When a robot is lifted, its sprung drive wheels drop. This part ends that drop softly and quietly.

- It sits round a fixed upright rod of 9.94 mm, on a flat deck.
- The wheel's carrier slides on the rod. Its flat underside is 19 mm above the deck at mid travel, and may come down by 10 mm.
- The carrier's hole round the rod is 14 mm wide at the underside.
- The carrier's nearest side is 12 mm from the rod's axis; its lower edge there is rounded by 3 mm.
- The part must stay in place without being fixed to the deck.
- Load: about 35 N from spring and carrier.
- Dry, indoors; 120 a year.

Of the 19 mm under the carrier, 10 mm is travel, so the stop is 9 mm long. A plain ring of natural rubber is enough, and cutting it from tube needs no mould.

Its outside matters because the carrier's hole is 14 mm: anything narrower would slip into it. At 20 mm, a ring 3 mm wide bears on the carrier, about 155 mm² in all, and 35 N presses it with only 0.2 MPa. It stays 2 mm inside the carrier's nearest side; only its last 1 mm there lies under the rounded edge.

The bore is 9.6 mm, 0.34 mm under the rod, so the rubber grips by its own stretch and needs no glue.

The part in build123d (millimetres):

```python
"""Droop stop."""

from build123d import *

BASE_Z = 17
BASE_T = 8
BASE_TOP = BASE_Z + BASE_T
WHEEL_D = 150
CARRIER = (112, 62, 34)
TRAVEL = 10
CARRIER_BOTTOM = WHEEL_D / 2 - CARRIER[1] / 2
DROOP_STOP = (20, 9.6, CARRIER_BOTTOM - TRAVEL - BASE_TOP)


def turned(*profile):
    """The half section of a turned piece, from (diameter, z) points."""
    with BuildSketch(Plane.XZ) as section:
        Polygon(*[(d / 2, z) for d, z in profile], align=None)
    return section.sketch


def land(d, z0, z1, first=0, last=0):
    """A diameter from z0 to z1 for a turned profile; first and last are chamfers, negative in a bore."""
    way = 1 if z1 > z0 else -1
    start = [(d - 2 * first, z0), (d, z0 + way * abs(first))] if first else [(d, z0)]
    return start + ([(d, z1 - way * abs(last)), (d - 2 * last, z1)] if last else [(d, z1)])


def sleeve(outside, bore, length):
    return turned(*land(outside, 0, length), *land(bore, length, 0))


with BuildPart() as stop:
    revolve(sleeve(*DROOP_STOP))

result = stop.part
```
